An electrostatic lens for an ion beam has a live middle electrode at 25 kV between two earthed ones. This part is the earthed one, used at both ends. The stack lies in a 56 mm bore. A ceramic spacer stands on the electrode, touching it between 48 and 56 mm diameter; this seat is the datum. The live electrode's flat face is 12 mm above it, and the spacer's bore is 34 mm. Behind the seat there are 3 mm to the end of the stack. The field between the faces should stay under 6 kV/mm, in high vacuum. Yearly need: 120.

At 6 kV/mm, 25 kV needs at least 4.2 mm of gap. I choose 5.5 mm, which gives 4.5 kV/mm and leaves room for the stronger field at the beam hole. The live face is 12 mm from the seat, so a central boss must rise 6.5 mm toward it.

The boss is 18 mm across, which keeps it 8 mm from the ceramic's bore. Its rim is rounded to 3 mm, because a sharp edge would concentrate the field. The beam passes a 3 mm hole. Its mouth in the boss is rounded to 0.5 mm. The field at a sharp mouth is roughly 0.7 x (hole radius / edge radius)^(1/3) times that between the faces: on an edge only broken to 0.05 mm, 2.2 times, or 10 kV/mm. Rounding the mouth to 0.5 mm is not enough by itself: the edge of a hole always sees more than the flat face round it, here roughly 1.2 times. Over a gap of 4.5 mm, with 5.6 kV/mm between the faces, that would be 6.7 kV/mm. Over 5.5 mm it is about 5.5 kV/mm, which is under the limit. The wider gap weakens the lens somewhat, so its focus must be worked out again.

The hole in the live electrode faces the same field. I ask its designer to round both mouths of that hole to 0.5 mm too.

The disc behind it is 3 mm thick and 55.96 mm across, so the housing's bore centres it with 0.04 mm of play.

Stainless 316 suits high vacuum and takes a smooth finish. Everything is round about one axis, so the part is turned, drilled and parted in one grip. That keeps hole, boss and rim concentric.

The part in build123d (millimetres):

```python
"""Lens electrode. Its back lies on z = 0, the spacer's seat on z = 3, and the boss points up."""

from build123d import *

ADD = Mode.ADD
FLOOR = Location()
SLIP = 0.04  # it comes off what is pushed into a bore
ELECTRODE_T = 3
SPACER_T = 13
LENS_GAP = 5.5
STACK_D = 56


def outline(points, plane):
    """A sketch through points (u, v) or (u, v, corner radius)."""
    with BuildSketch(plane, mode=Mode.PRIVATE) as sketch:
        with BuildLine():
            Polyline(*(p[:2] for p in points), close=True)
        make_face()
        for u, v, r in (p for p in points if len(p) > 2 and p[2]):
            fillet(sketch.vertices().sort_by_distance((u, v, 0))[0], r)
    return sketch.sketch


def turned(points, mode=ADD, place=FLOOR):
    """A profile (radius, height), revolved about the z of place."""
    revolve(outline(points, Plane(place * Plane.XZ.location)), axis=Axis(place), mode=mode)


rim, top = (STACK_D - SLIP) / 2, ELECTRODE_T + SPACER_T - 1 - LENS_GAP
with BuildPart() as electrode:
    turned([(1.5, 0), (rim, 0), (rim, ELECTRODE_T), (9, ELECTRODE_T), (9, top, 3), (1.5, top, 0.5)])  # the hole's mouth is rounded, as the field is strongest there

result = electrode.part
```
